- Floor of a folding drone's hull and lower bearing of both rear arms; 100,000 a year.
- Datum: x from the centreline, positive to the right as seen from the nose, y aft, z up from the ground.
- Frame above: seam z 10.4, y 7 to 113.6, half width 19.1 at the bow, 21.55 from y 33, tail radius 40. It is held at (±15.6, 10.6), (±18.9, 41.5), (±18.9, 101); a 1 mm battery tray lies between at the last four.
- Arm pivots (±30.2, 79): arm 9.5 wide, bearing face z 3.1, pin 3.7 entering 0.9, swing 130° from straight forward. A 1.7 screw from below ties lug and pin; the arm's steel bush round the pin has a 5.7 head that sinks 0.35 into the bearing face. Five wires enter the hull beside each pivot, z 5.4 to 8.5. Two 45° cam lobes, 3.4 to 4.5 from the axis, press down with 20 N.
- Landing: 20 N upward, 79 out on an arm.
- Video board, 2 W: underside z 6.6, holes (±11.8, 17.5/60.5); card exits right at y 52.5, z 8.2, below a finger notch in the frame that reaches up to z 13.2. A heat spreader lies under the board, its underside at z 3.7.
- Floor sensor, z 6.6: holes (±7.5, 80), 6 mm lens.
- Feet, 2 high: (±8, 17), (±12, 104); the rear pair covers the driver's way to two screws of the top shell.
- Battery latch, 14 wide, dips 4° at the tail.

The shell has to be light, yet hold two hinges. I mould it in ABS with a 1.1 mm floor whose underside is at z 2, so that the 2 mm feet just reach the ground.

Each hinge lug is 2.6 mm thick, enough for the 0.9 mm pin socket with material left under it for a screw. Two pairs of 45 degree notches take the cam, one for folded and one for open. They lie 5 degrees beyond the walls that stop the arm, so the spring presses the arm against its stop. Those walls run up to the seam, and their edges lean 3 degrees where the mould shuts.

Nine slots of 18 x 2.4 mm let the video board's heat out. The sensor looks through a hole that flares outward. The card slot is the one opening across the mould's draw, so it gets a slide, and a scoop in the flank lets a finger reach the card. Each opening for an arm's wires reaches right up to the two stop walls. If it ended 0.3 mm short of them, a strip of the flank would be left at each end, overhanging the lug, and would lock in the mould. Two ribs guard the latch's tab.

The part in CadQuery (millimetres):

```python
"""Belly shell."""

import math
import cadquery as cq

WALL = 1.1
DRAFT = 0.6
SHUT_OFF = 3  # the lean of edges along which the halves of a mould shut on each other
COVE, RIB_COVE = 0.6, 0.3  # inside corners between walls, and at the roots of ribs
SMALL_PILOT = 1.1
SMALL_CLEAR = 1.6
SMALL_WELL = 3.0
HINGE_CLEAR = 1.85
HINGE_WELL = 3.5
BOSS, WELL_BOSS = 3.2, 5.1
BELLY_Z = 2.0
CHINE_Z = 5.6
HULL_Z = 10.4  # seam of belly and frame
WAIST_Y = 33
TAIL_Y, TAIL_R, TAIL_CORNER = 113.6, 40, 4
BOW_X, BOW_Y, BOW_KNEE_Y, HULL_X = 19.1, 7, 20, 21.55
FORK = 7.3
POST = 3.7
SPIGOT = 0.9  # the post reaches this far into the lower lug
RIVET_HEAD = 5.7
RIVET_SUNK = 0.35
NOTCH_DEPTH, NOTCH_TIP, NOTCH_SLOPE, NOTCH_R0, NOTCH_R1 = 0.9, 0.3, 45, 3.25, 4.7
NOTCH_LEAD = 5
REAR_PIVOT, REAR_OPEN = (30.2, 79), 130
REAR_LUG_Z = HULL_Z - FORK
LUG_PLAN = [(20.8, 69.6), (33, 71.2, 4), (37.5, 74.2, 4), (37.5, 81.5, 5), (32.7, 87.6, 2), (20.8, 93)]
LUG_FOOT_Z = 0.5
REAR_ARM = dict(inner=-4.75, outer=4.75)
FLANK_END = 6.5
TRAY = 1.0
LATCH_X = 7
LATCH_Y = 97
LATCH_THICK = 1.8
LATCH_ANGLE = 4
LATCH_TAB = 3.4
TAIL_SCREW = (12, 104)
BOW_SCREW, TRAY_SCREWS = (15.6, 10.6), [(18.9, 41.5), (18.9, 101)]
BELLY_SEAT_Z = 8.3
DRIVER_HOLE = 3.4
VIDEO_Y = 39
VIDEO_HOLES = (11.8, 21.5)
MODULE_Z = 6.6
MODULE_THICK = 0.8
CARD_Y, CARD_MOUTH_X, SCOOP_X, SCOOP_WIDTH, SCOOP_Z = 52.5, 18.1, 19.5, 13.2, 13.2
SPREADER_Z = 3.7
FLOW_Y, FLOW_HOLE_X, FLOW_LENS = 80, 7.5, 6
LOUVRE = 1.8
BELLY_LOUVRE_Z = 5
BELLY_LOUVRES = (11.2, 14.4)
VENT, VENT_PITCH = (18, 2.4), 4.25
VENT_YS = [VIDEO_Y + k * VENT_PITCH for k in range(-4, 5)]


def tan(angle):
    return math.tan(math.radians(angle))


def polar(r, angle):
    return r * math.cos(math.radians(angle)), r * math.sin(math.radians(angle))


def level(z):
    return cq.Workplane("XY", origin=(0, 0, z))


def both_sides(part):
    return part.mirror("YZ", union=True)


def polygon(points):
    """Corners (x, y) or (x, y, radius)."""
    corners = [p[:2] for p in points]
    sketch = cq.Sketch().polygon([*corners, corners[0]])
    for x, y, *r in points:
        if r:
            sketch = sketch.reset().vertices(cq.selectors.NearestToPointSelector((x, y, 0))).fillet(r[0])
    return sketch.reset()


def grown(points, by):
    """The corners of a convex, counterclockwise polygon after its sides have moved out."""
    corners = [cq.Vector(p[0], p[1]) for p in points]
    moved = []
    for i, (p, (_, _, *r)) in enumerate(zip(corners, points)):
        u = (p - corners[i - 1]).normalized()
        v = (corners[(i + 1) % len(corners)] - p).normalized()
        q = p + (u - v) * (by / u.cross(v).z)
        moved.append((q.x, q.y, *(radius + by for radius in r)))
    return moved


def prism(points, z0, z1, draft=0.0):
    """The polygon, lying at z0, drawn out to z1; with draft it narrows on the way."""
    return level(z0).placeSketch(polygon(points)).extrude(z1 - z0, taper=draft)


def block(x0, x1, y0, y1, z0, z1, draft=0.0):
    return level(z0).moveTo((x0 + x1) / 2, (y0 + y1) / 2).rect(x1 - x0, y1 - y0).extrude(z1 - z0, taper=draft)


def disc(d, x, y, z0, z1, draft=0.0):
    return level(z0).moveTo(x, y).circle(d / 2).extrude(z1 - z0, taper=draft)


def screw_well(x, y, mouth, seat, top, well=SMALL_WELL, clear=SMALL_CLEAR):
    """A well for a screw's head from mouth to seat, and its clearance hole on to top."""
    head = disc(well + 2 * abs(seat - mouth) * tan(DRAFT), x, y, mouth, seat, DRAFT)
    return head.union(disc(clear, x, y, seat, top))


def detent(r0, r1, height):
    """A ridge along -y with sloped flanks, its flat tip at z = 0: the cam's lobe, and the notch that takes it."""
    half = NOTCH_TIP / 2 + height / tan(NOTCH_SLOPE)
    return (
        cq.Workplane("XZ", origin=(0, -r0, 0))
        .polyline([(-NOTCH_TIP / 2, 0), (NOTCH_TIP / 2, 0), (half, height), (-half, height)])
        .close()
        .extrude(r1 - r0)
    )


def belly_form(inset):
    depth = BELLY_Z + inset - HULL_Z
    bow = (
        level(HULL_Z)
        .moveTo(0, (BOW_Y + WAIST_Y) / 2)
        .rect(2 * (BOW_X - inset), WAIST_Y - BOW_Y - 2 * inset)
        .extrude(depth, taper=1)
    )

    # the hull widens from the knee of the bow to the waist, and runs on straight to the round tail
    flare = (HULL_X - BOW_X) / (WAIST_Y + 0.5 - BOW_KNEE_Y)
    start_x, start_y = BOW_X - 5 * flare, BOW_KNEE_Y - 5
    corner_x, centre_y = HULL_X - TAIL_CORNER, TAIL_Y - TAIL_R
    rise = math.sqrt((TAIL_R - TAIL_CORNER) ** 2 - corner_x**2)
    ratio = TAIL_R / (TAIL_R - TAIL_CORNER)
    tail_x, tail_y = corner_x * ratio, centre_y + rise * ratio
    hull = (
        level(HULL_Z)
        .moveTo(-start_x, start_y)
        .lineTo(start_x, start_y)
        .lineTo(HULL_X, WAIST_Y + 0.5)
        .lineTo(HULL_X, centre_y + rise)
        .tangentArcPoint((tail_x, tail_y), relative=False)
        .threePointArc((0, TAIL_Y), (-tail_x, tail_y))
        .tangentArcPoint((-HULL_X, centre_y + rise), relative=False)
        .lineTo(-HULL_X, WAIST_Y + 0.5)
        .close()
    )
    if inset:
        hull = hull.offset2D(-inset)
    form = bow.union(hull.extrude(depth, combine=False, taper=1))

    slope = [(BOW_Y - 3, CHINE_Z + 2), (BOW_Y - 3, 0), (BOW_Y + 8.4, 0)]  # under the bow
    form = form.cut(cq.Workplane("YZ").polyline([(y, z + inset * 1.2) for y, z in slope]).close().extrude(30, both=True))
    chine = CHINE_Z + inset * 0.4
    bilge = (
        cq.Workplane("XZ")
        .polyline([(HULL_X + 1, chine + 1 + inset), (HULL_X + 1, 0), (HULL_X - chine - inset, 0)])
        .close()
        .extrude(-TAIL_Y - 1)
    )
    return form.cut(bilge).cut(bilge.mirror("YZ"))


def belly_room():
    return (
        belly_form(WALL)
        .edges()
        .filter(lambda e: abs(e.tangentAt(0.5).z) < 0.9 and e.positionAt(0.5).z < HULL_Z - 0.1)
        .fillet(COVE)
    )


def card_scoop(wall=0.0):
    """A hollow in the flank, from which the card's end stands out by the stroke of its push-push holder; with wall, the bulge behind it."""
    half = SCOOP_WIDTH / 2
    plan = [(SCOOP_X, CARD_Y - half), (SCOOP_X + 3, CARD_Y - half - 1.7), (SCOOP_X + 3, CARD_Y + half + 1.7), (SCOOP_X, CARD_Y + half)]
    return prism(grown(plan, wall + 0.1), BELLY_Z - 0.5, HULL_Z, DRAFT)


def rear_stop(along):
    """A point on the leading flank of the open arm on the right."""
    (ax, ay), (nx, ny) = polar(along, REAR_OPEN - 90), polar(REAR_ARM["outer"], REAR_OPEN)
    return REAR_PIVOT[0] + ax + nx, REAR_PIVOT[1] + ay + ny


def lower_lug():
    front, back = LUG_PLAN[0][1] + 0.8, LUG_PLAN[-1][1] - 0.3
    return [(HULL_X - 4.4, front), (REAR_PIVOT[0] - 4, front), *LUG_PLAN[1:-1], (LUG_PLAN[-1][0], back), (HULL_X - 4.4, back)]


def over_lug():
    """The room over a lower lug, to which its two stop walls reach."""
    return prism(grown(lower_lug(), FORK * tan(SHUT_OFF)), HULL_Z, REAR_LUG_Z, SHUT_OFF)


VIDEO_POSTS = [(s * VIDEO_HOLES[0], VIDEO_Y + t * VIDEO_HOLES[1]) for s in (1, -1) for t in (1, -1)]
FLOW_POSTS = [(s * FLOW_HOLE_X, FLOW_Y) for s in (1, -1)]

floor = BELLY_Z + WALL
px, py = REAR_PIVOT
inner_form = belly_form(0.3)

belly = belly_form(0).union(both_sides(prism(lower_lug(), REAR_LUG_Z, LUG_FOOT_Z, 12)))

# walls that stop the folded and the open arm
stop = block(HULL_X - 4, px + REAR_ARM["inner"], LUG_PLAN[0][1], py - FLANK_END - 0.3, REAR_LUG_Z, HULL_Z, DRAFT)
fairing = prism(
    [(HULL_X - 4, rear_stop(3.6)[1]), rear_stop(3.6), rear_stop(9), (HULL_X - 4, LUG_PLAN[-1][1] + 4)],
    REAR_LUG_Z, HULL_Z, DRAFT,
)
for wall in (stop, fairing):
    belly = belly.union(both_sides(wall.intersect(over_lug())))
hollow = (
    prism(
        [(HULL_X + 0.1, 86.1, COVE), (29.4, 86.1, COVE), (30.7, 87.2, COVE), (HULL_X + 0.1, 91.2, COVE)],
        HULL_Z, REAR_LUG_Z, DRAFT,
    )
    .faces("<Z")
    .edges()
    .fillet(RIB_COVE)
)
belly = belly.cut(both_sides(hollow))

belly = belly.cut(belly_room())
belly = belly.union(card_scoop(WALL).intersect(inner_form))
belly = belly.union(
    block(SCOOP_X - WALL + 0.05, SCOOP_X - 0.05, CARD_Y - SCOOP_WIDTH / 2, CARD_Y + SCOOP_WIDTH / 2, HULL_Z, SCOOP_Z + 0.2, DRAFT)
)  # backs the frame's notch
belly = belly.cut(card_scoop())

# way of the arm's wires, flush with the drafted stop walls: a strip of flank left beside them would overhang the lug and lock in the mould
lean = (HULL_Z - floor) * tan(DRAFT)
way = block(HULL_X - 5, HULL_X + 1, py - FLANK_END - 0.3 - lean, rear_stop(3.6)[1] + lean, HULL_Z, floor, DRAFT)
belly = belly.cut(both_sides(way))

# in the lower lugs: the notches for the folded and the open arm, the sockets of rivet and post, and the hole of the hinge screw
for angle in (-NOTCH_LEAD, 180 - NOTCH_LEAD, REAR_OPEN + NOTCH_LEAD, REAR_OPEN + NOTCH_LEAD + 180):
    notch = (
        detent(NOTCH_R0, NOTCH_R1, NOTCH_DEPTH)
        .rotate((0, 0, 0), (0, 0, 1), angle)
        .translate((px, py, REAR_LUG_Z - NOTCH_DEPTH))
    )
    belly = belly.cut(both_sides(notch))
belly = belly.cut(both_sides(disc(RIVET_HEAD + 0.2, px, py, REAR_LUG_Z, REAR_LUG_Z - RIVET_SUNK - 0.05, 2)))
belly = belly.cut(both_sides(disc(POST + 0.15, px, py, REAR_LUG_Z, REAR_LUG_Z - SPIGOT, 2)))
belly = belly.cut(
    both_sides(screw_well(px, py, LUG_FOOT_Z - 0.1, REAR_LUG_Z - SPIGOT - WALL, REAR_LUG_Z - SPIGOT, HINGE_WELL, HINGE_CLEAR))
)

for (x, y), top in ((BOW_SCREW, HULL_Z), *((p, HULL_Z - TRAY) for p in TRAY_SCREWS)):
    belly = belly.union(both_sides(disc(WELL_BOSS, x, y, BELLY_Z, top, DRAFT).intersect(inner_form)))
    belly = belly.cut(both_sides(screw_well(x, y, BELLY_Z, BELLY_SEAT_Z, top)))
belly = belly.union(both_sides(block(10.2 - 0.5, 10.2 + 0.5, VIDEO_Y - 16, VIDEO_Y + 16, floor, SPREADER_Z)))
belly = belly.cut(both_sides(disc(DRIVER_HOLE, *TAIL_SCREW, BELLY_Z, floor)))
belly = belly.union(
    both_sides(block(LATCH_X + 0.8, LATCH_X + 2.2, TAIL_Y - 1.6, TAIL_Y + LATCH_TAB + 0.4, HULL_Z, CHINE_Z, 1))
)  # guards the latch's tab
belly = belly.union(
    block(-LATCH_X - 2, LATCH_X + 2, LATCH_Y - 1.1, LATCH_Y, floor, HULL_Z - LATCH_THICK, DRAFT)
)  # bears the latch's root

# drafted bosses with pilot holes for screws
root = floor - 0.2
for x, y in (*VIDEO_POSTS, *FLOW_POSTS):
    belly = belly.union(disc(BOSS + 2 * (MODULE_Z - root) * tan(DRAFT), x, y, root, MODULE_Z, DRAFT))
    belly = belly.cut(disc(SMALL_PILOT, x, y, MODULE_Z, MODULE_Z - 3.8))

vent = level(BELLY_Z).rect(*VENT).extrude(WALL).edges("|Z").fillet(0.9)
for y in VENT_YS:
    belly = belly.cut(vent.translate((0, y, 0)))
belly = belly.cut(disc(FLOW_LENS + 2.2, 0, FLOW_Y, BELLY_Z, floor, 35))

drop = (TAIL_Y - LATCH_Y) * tan(LATCH_ANGLE) + 0.3
belly = belly.cut(
    block(-LATCH_X - 0.55, LATCH_X + 0.55, TAIL_Y - 3, TAIL_Y + 1, HULL_Z, HULL_Z - LATCH_THICK - drop, SHUT_OFF)
)
belly = belly.cut(
    block(CARD_MOUTH_X, HULL_X + 1, CARD_Y - 5.8, CARD_Y + 5.8, MODULE_Z + MODULE_THICK + 0.1, MODULE_Z + MODULE_THICK + 1.5)
)  # micro SD card, 11 x 1
for x in BELLY_LOUVRES:  # slots for air, open to the seam
    belly = belly.cut(
        both_sides(block(x - LOUVRE / 2, x + LOUVRE / 2, TAIL_Y - 6, TAIL_Y + 1, HULL_Z, BELLY_LOUVRE_Z, SHUT_OFF))
    )

result = belly
```
